This post links an ROV's lifting tether to its deck, and is the oil-filled chamber where the tether's cores are connected. Datum: deck top, z = 0, on the post's axis.

- Foot plate: 63.8 mm hole, 12.7 mm thick, on the deck, welded to the post.
- Float bush: bore 60.1 mm, z = 292 to 382, rests on the post. It stands in the float's sleeve with 0.5 mm of play all round.
- Collar: sealing bore 60 mm from z = 382 to 392, then thread M58 x 1.5 to 405. It clamps the tether socket's 54 mm flange, underside at z = 405. The socket, 44 mm across, hangs inside down to z = 298.
- Bottom plug: 46 mm, 36 mm long, with O-ring.
- Connectors: M16 x 1.5 (30 mm flat face) at -x and M12 x 1.5 (24 mm) at +x, both z = 52; M8 x 1 (16 mm) at +y, z = 61.

Load: a pull of 11.4 kN, 20° off the vertical, so 10.7 kN upward and 3.9 kN sideways at z = 462. Sea water outside, oil at 0.7 bar above it inside. Twelve a year.

The post must carry the lift, stay tight and let the socket out at the top. I turn it from stainless 316 tube, 63.5 mm outside with a 12.7 mm wall, and bore it right through to 44.45 mm. The bore clears the 44 mm socket by 0.45 mm. Tube with a 9.5 mm wall would save the boring, but its wall may be 10% off, which is 1.9 mm on the bore: too tight for the socket, or too wide for the plug's 46 mm bore to clean up. The finished 9.5 mm wall leaves at least 5.5 mm of thread behind each connector's spot face. The faces are sunk 4, 2.5 and 1.5 mm, just enough to be flat across on the round wall.

At z = 292 the outside steps to 59.94 mm. The shoulder carries the float bush, and the neck holds an O-ring for the collar at z = 387, below the M58 x 1.5 thread. The foot is bored to 46 mm for the plug, with a lead-in for its O-ring. I finish this bore after the plate is welded on, as the weld draws the wall in.

The float takes side pull only once the bush's play is used up, 0.6 mm with that on the neck. The post alone bends about that far, so I count on no help from the float. The neck then bends most at its shoulder: 3.9 kN x 170 mm / 14,700 mm³ = 45 MPa, plus 8 MPa from the lift. The worst place is at z = 52, where the connectors' holes and spot faces leave 13,100 mm³: 3.9 kN x 410 mm / 13,100 mm³ = 122 MPa, plus 8 MPa from the lift. That is 130 MPa, below the steel's 205 MPa yield.

The part in build123d (millimetres):

```python
"""Tether post. It carries the lift, and its bore is the oil-filled chamber where the tether's cores meet their connectors."""

import math
from collections import namedtuple
from build123d import *

DECK_Z = 758
TETHER_POST_D = 63.5
TETHER_POST_BORE = 44.45
COLLAR_Z = 1140
COLLAR_FLOOR = 26
SOCKET_FLANGE = 3
POST_NECK, POST_BUSH_Z, POST_PLUG_D, POST_PLUG_L = 60, 1050, 46, 36
CORES_Z, OVER_BEAMS = 810, 819  # heights of the two connectors and of the oil coupling, where the deck's top is at 758
SLIP = 0.06
PITCH = {2.5: 0.45, 3: 0.5, 4: 0.7, 5: 0.8, 6: 1, 8: 1.25, 10: 1.5, 12: 1.75}
FITTINGS = {8: (1, 12, 16), 12: (1.5, 19, 24), 16: (1.5, 24, 30)}  # connectors and hose fittings: pitch, across flats, spot face


def outline(corners, plane=Plane.XY):
    """A polygon; a third number at a corner is its radius."""
    points = [Vector(*c[:2]) for c in corners]
    runs = []
    for k, corner in enumerate(corners):
        here, radius = points[k], corner[2] if len(corner) > 2 else 0
        back, on = (points[k - 1] - here).normalized(), (points[(k + 1) % len(points)] - here).normalized()
        half = math.radians(back.get_angle(on)) / 2
        leg = radius / math.tan(half)
        runs.append((here + back * leg, radius and here + (back + on).normalized() * (radius / math.sin(half) - radius), here + on * leg))
    return face_of(runs, plane)


def face_of(runs, plane):
    edges = []
    for (start, middle, end), following in zip(runs, runs[1:] + runs[:1]):
        if isinstance(middle, Vector):
            edges.append(Edge.make_three_point_arc(start, middle, end))
        if (following[0] - end).length > 1e-6:
            edges.append(Edge.make_line(end, following[0]))
    return plane * Face(Wire(edges))


def section(points):
    """Half of a turned piece's section, from (diameter, z) or (diameter, z, corner radius)."""
    return outline([(d / 2, *rest) for d, *rest in points], Plane.XZ)


def male(d, pitch, tip, shoulder):
    """An outside thread from its chamfered tip to the relief at its shoulder."""
    way = math.copysign(1, shoulder - tip)
    root, relief = d - 1.5 * pitch, shoulder - way * (2 if pitch <= 1 else 2.5)
    return [(root, tip), (d, tip + way * 0.75 * pitch), (d, relief), (root, relief), (root, shoulder)]


def groove(d, z, way=1, cord=2):
    """An O-ring's groove in a spigot for the bore d: 20% squeeze."""
    half, root = way * {2: 1.325, 3: 1.8}[cord], d - 1.6 * cord
    return [(d - SLIP, z - half), (root, z - half), (root, z + half), (d - SLIP, z + half)]


def mouth(d, z, way=1):
    """The lead-in of an O-ring's bore, 20 degrees."""
    return [(d + 1.2, z), (d, z + way * 1.6)]


Bore = namedtuple("Bore", "at along d depth kind fine", defaults=[None])


def bores(points, along, d, depth, kind="drill", fine=None):
    return [Bore(Vector(p), Vector(along), d, depth, kind, fine) for p in points]


def port(at, along, d, wall, sunk=0):
    """A fitting's thread; in a round wall it lies in a spot face, sunk so far."""
    pitch, _, face = FITTINGS[d]
    return bores([at] * bool(sunk), along, face, sunk, "seat") + bores([Vector(at) + Vector(along) * sunk], along, d, wall - sunk, "tap through", pitch)


def pitch_of(hole):
    return hole.fine or PITCH[hole.d]


def drilled_depth(hole):
    return hole.depth + 2.5 * pitch_of(hole)


def cutters(holes):
    """What the holes take away."""
    out = []
    for hole in holes:
        plane = Plane(hole.at, z_dir=hole.along)
        if hole.kind in ("sink", "lead"):
            out.append(Solid.make_cone(hole.d / 2, hole.d / 2 - hole.depth * math.tan(math.radians(45 if hole.kind == "sink" else 30)), hole.depth, plane))
        else:
            out.append(Solid.make_cylinder(hole.d / 2, hole.depth, plane))
        if hole.kind == "tap":
            out.append(Solid.make_cylinder((hole.d - pitch_of(hole)) / 2, drilled_depth(hole), plane))
        if hole.kind == "dowel":
            out.append(Solid.make_cylinder(round(hole.d - 0.2, 1) / 2, hole.depth + 1, plane))
    return out


POST_SEAT, POST_RING = COLLAR_Z - DECK_Z, 5
POST_SPIGOT = COLLAR_FLOOR - SOCKET_FLANGE
TETHER_POST_L = POST_SEAT + POST_SPIGOT
POST_PORTS = [port((x * TETHER_POST_D / 2, y * TETHER_POST_D / 2, z - DECK_Z), (-x, -y, 0), d, 12, sunk)
              for x, y, z, d, sunk in ((-1, 0, CORES_Z, 16, 4), (1, 0, CORES_Z, 12, 2.5), (0, 1, OVER_BEAMS, 8, 1.5))]  # power, fibre, oil

top, shoulder = TETHER_POST_L, POST_BUSH_Z - DECK_Z
with BuildPart() as post:
    inside = [*mouth(POST_PLUG_D, 0), (POST_PLUG_D, POST_PLUG_L), (TETHER_POST_BORE, POST_PLUG_L), (TETHER_POST_BORE, top)]
    neck = [*male(58, 1.5, top, POST_SEAT + 9), (POST_NECK - SLIP, POST_SEAT + 9), *groove(POST_NECK, POST_SEAT + POST_RING, -1), (POST_NECK - SLIP, shoulder)]
    revolve(section([*inside, *neck, (TETHER_POST_D, shoulder), (TETHER_POST_D, 0)]))
    add(cutters(sum(POST_PORTS, [])), mode=Mode.SUBTRACT)

result = post.part
```
